- Keeps water out where a clear camera dome meets the inside of a robot's front wall, to IP67 (1 m of water).
- Datum: the dome's axis.
- The wall has a round opening of 100 mm. The dome's acrylic flange, 120 mm across and 2.5 mm thick, lies behind it.
- Six M3 screws on a 110 mm circle, the first at the top, pass through wall and flange into a clamping ring. They seal under their own heads.
- Nothing limits how far the joint closes except the screws' torque.
- Water presses the dome inward, away from the wall, with about 77 N.
- The acrylic must not be bent or stressed at points.
- Mud, washing and daylight. One per robot, twelve a year.

A flat ring suits this joint better than an O-ring: it supports the acrylic flange over its full width and needs no groove in the wall.

I cut it from 1.5 mm EPDM sheet, which stands water and daylight. It reaches from the opening to the flange's rim, 100 to 120 mm. The six 3.4 mm holes lie mid-width and leave 3.3 mm of unbroken rubber on each side, so a closed ring of rubber lies between the water and the screws.

The screws squeeze it to about 1.25 mm, a sixth. The water's 77 N takes only 13 N from each screw, so the squeeze remains. With no hard stop, the torque has to be set and the joint leak-tested.

The laser cuts twelve a year without a die.

The model, in FreeCAD:

```python
"""Dome gasket."""

import math
import FreeCAD as App
import Part
from FreeCAD import Vector

GASKET = 1.5
CLEAR = {2: 2.4, 2.5: 2.9, 3: 3.4, 4: 4.5, 5: 5.5, 6: 6.6}
DOME_OPENING = 100
DOME_FLANGE_D = 120
DOME_PCD = 110
DOME_SCREWS = 6


def circle_of(diameter, count, first=0):
    turns = [math.radians(first + 360 * k / count) for k in range(count)]
    return [(diameter / 2 * math.cos(t), diameter / 2 * math.sin(t)) for t in turns]


def holes(diameter, points, depth):
    """Round holes from z = 0 up to the depth."""
    return [Part.makeCylinder(diameter / 2, depth, Vector(x, y, 0)) for x, y in points]


DOME_HOLES = circle_of(DOME_PCD, DOME_SCREWS, 90)

gasket = Part.makeCylinder(DOME_FLANGE_D / 2, GASKET)
gasket = gasket.cut(Part.makeCylinder(DOME_OPENING / 2, GASKET))
gasket = gasket.cut(holes(CLEAR[3], DOME_HOLES, GASKET))

result = gasket
Part.show(result)
```
